Both ends of an open toothed belt, which pulls one side of a 3D printer's bridge with up to 85 N, are held by this part against a flat pad. The belt is 9 mm wide and 1.4 mm thick, has a 2 mm pitch, and lies with its smooth back on the pad. The pad is 24 mm long, 23.7 mm high and 10 mm thick, with 3.4 mm holes 7.5 mm above and below the belt's middle, where screws come from behind. It stands on a steel plate, which runs on under this part 12.2 mm below the belt's middle. On the toothed side the returning strand runs past 12.2 mm away. Ten are needed a year.

Friction alone would depend on how tight the screws are, so the jaw has teeth. Twelve ridges, 1 mm wide and 0.5 mm high at 2 mm pitch, give each belt end six. From the pull their roots see 85 / (6 x 1 x 9.4) = 1.5 MPa in shear. The belt's set tension comes on top; with as much as another 85 N they see 3.0 MPa, still modest for solid PETG. The jaw itself is kept from sliding along the pad by the screws' squeeze. If that slackens, it can shift 0.25 mm each way before the 2.9 mm screws stop it in their 3.4 mm holes.

The belt lies in a groove 9.4 mm wide. The lands beside it stay 0.5 mm off the pad, so the screws squeeze the belt and not the plastic.

The jaw is 24 x 23 mm, as long as the pad and 0.7 mm clear of the plate below, and 5.9 mm thick. It ends 7.2 mm short of the returning strand. Two 2.3 mm pilot holes take 2.9 x 16 tapping screws, which enter by 5.5 mm and do not come out behind.

It prints on its back with solid fill, so the teeth face up and need no support.

The model, in CadQuery:

```python
"""Y belt jaw. Its origin is the belt's middle, on the pad's face; x runs along the belt, y up, and z from the pad into the jaw."""

import cadquery as cq

PILOT = {2.2: 1.7, 2.9: 2.3, 3.5: 2.8}  # for tapping screws in plastic
BELT_PITCH = 2
BELT_W = 9
BELT_T = 1.4
JAW_T, JAW_W, JAW_H, JAW_HOLE, JAW_GAP, JAW_TOOTH = 5, 24, 23, 7.5, 0.5, 0.5
ON_FACE = (True, True, False)

JAW_HOLES = [(0, -JAW_HOLE), (0, JAW_HOLE)]
hole = PILOT[2.9]

plate = (
    cq.Workplane("XY", origin=(0, 0, JAW_GAP))
    .rect(JAW_W, JAW_H)
    .extrude(JAW_T + BELT_T - JAW_GAP)
    .edges("|Z")
    .fillet(1)
    .faces(">Z")
    .workplane(origin=(0, 0, 0))
    .pushPoints(JAW_HOLES)
    .hole(hole)
)

channel = cq.Workplane("XY").box(2 * JAW_W, BELT_W + 0.4, BELT_T, centered=ON_FACE)

teeth = (
    cq.Workplane("XY", origin=(0, 0, BELT_T - JAW_TOOTH))
    .rarray(BELT_PITCH, 1, JAW_W // BELT_PITCH, 1)
    .box(BELT_PITCH / 2, BELT_W + 0.4, JAW_TOOTH, centered=ON_FACE)
)

result = plate.cut(channel).union(teeth)
```
